Inside a mobile robot's cabinet, two arm controllers and a computer need a common support that can be fitted out on the bench and lifted in complete. It rests on two level cross tubes, 40 mm wide and 540 mm apart between centres, which have M4 threads 270 mm to each side of the middle. Posts leave 776 mm of width. Each controller is 451 × 168 mm, weighs 4.3 kg and has M4 feet on a 465 × 144 mm pattern; the computer is 230 × 150 mm, 2.6 kg, on 244 × 126 mm. All terminals face the rear, and three of the computer's nine cables, 5 to 6 mm thick, go on down to the level below; the others stay above. The machine drives over rough slabs. Twenty are needed a year.

Everything to be carried has flat feet, so a flat sheet is enough: S235, laser-cut to 580 × 740 × 4 mm and zinc plated. It covers the full 40 mm width of both cross tubes and leaves 18 mm to the posts on each side.

The thickness serves two ends. Four millimetres hold 5.7 turns of M4, so the twelve unit screws go straight into the sheet, without nuts underneath. Over the 500 mm between the tubes, 11 kg of units and 13.5 kg of tray bend it by about 0.5 mm, so it needs no folded edges.

The controllers lie along both sides, with the computer between them and 26 mm of air at each of its flanks. The four fixing screws lie beyond the controllers' ends, where a long key reaches them with the units in place. A 40 mm hole behind the computer's terminals, lined with a grommet, takes its three cables down.

The model, in build123d:

```python
"""Upper tray."""

from build123d import *

CLEAR = {2: 2.4, 3: 3.4, 4: 4.5, 5: 5.5, 6: 6.6, 8: 9, 10: 11, 12: 13, 16: 17, 20: 21}
SKIN = 2
TUBE = 40
FLOOR_RAIL_X, SHELF_RAIL_X = (330, 1110), (480, 1020)
CROSS_HOLES = (-270, -100, 100, 270)
LATCH_HOLE = (32, 72)
TRAY_T = 4
LOWER_TRAY, UPPER_TRAY = (FLOOR_RAIL_X, 290), (SHELF_RAIL_X, 370)  # its two rails, half its width
UPPER_WAYS = ((900, 0),)
WAY_D = 40
UPPER_UNITS = {"Arm controller": ((451, 168, 150), [(750, -185), (750, 185)]), "Computer": ((230, 150, 70), [(700, 0)])}


def outline(points, plane=Plane.XY, radius=0):
    """A sketch with straight sides, and round corners if a radius is given."""
    with BuildSketch(plane) as sketch:
        with BuildLine():
            Polyline(*points, close=True)
        make_face()
        if radius:
            fillet(sketch.vertices(), radius)
    return sketch.sketch


def grid(xs, ys, z=0):
    return [Pos(x, y, z) for x in xs for y in ys]


def both(size):
    return (-size, size)


HALF = TUBE / 2


def rectangle(x0, y0, x1, y1):
    return [(x0, y0), (x1, y0), (x1, y1), (x0, y1)]


def panel(points, latches=(), holes=(), thickness=SKIN):
    """A flat sheet with its latch cut-outs; holes is a list of places and their diameter."""
    with BuildPart() as sheet:
        with BuildSketch():
            add(outline(points, radius=2))
            if latches:
                with Locations(*[latch[:2] for latch in latches]):
                    RectangleRounded(*LATCH_HOLE, 3, mode=Mode.SUBTRACT)
            for places, diameter in holes:
                with Locations(*places):
                    Circle(diameter / 2, mode=Mode.SUBTRACT)
        extrude(amount=thickness, dir=(0, 0, 1))
    return sheet.part


def unit_screws(size):
    """Large units have four screws, small ones two."""
    return grid(both(size[0] / 2 + 7), both(size[1] / 2 - 12) if size[1] > 120 else [0], 2)


def tray_screws(tray):
    return [(x, y) for x in tray[0] for y in CROSS_HOLES[1:3]] if tray is LOWER_TRAY else [(x, y) for x in tray[0] for y in CROSS_HOLES[::3]]


tray = UPPER_TRAY
units = UPPER_UNITS
ways = UPPER_WAYS
more = ()

(front, back), half = tray
tapped = [(x + p.position.X, y + p.position.Y) for size, places in units.values() for x, y in places for p in unit_screws(size)]

result = panel(rectangle(front - HALF, -half, back + HALF, half), holes=[(tray_screws(tray), CLEAR[4]), (tapped + list(more), 4), (ways, WAY_D)], thickness=TRAY_T)
```
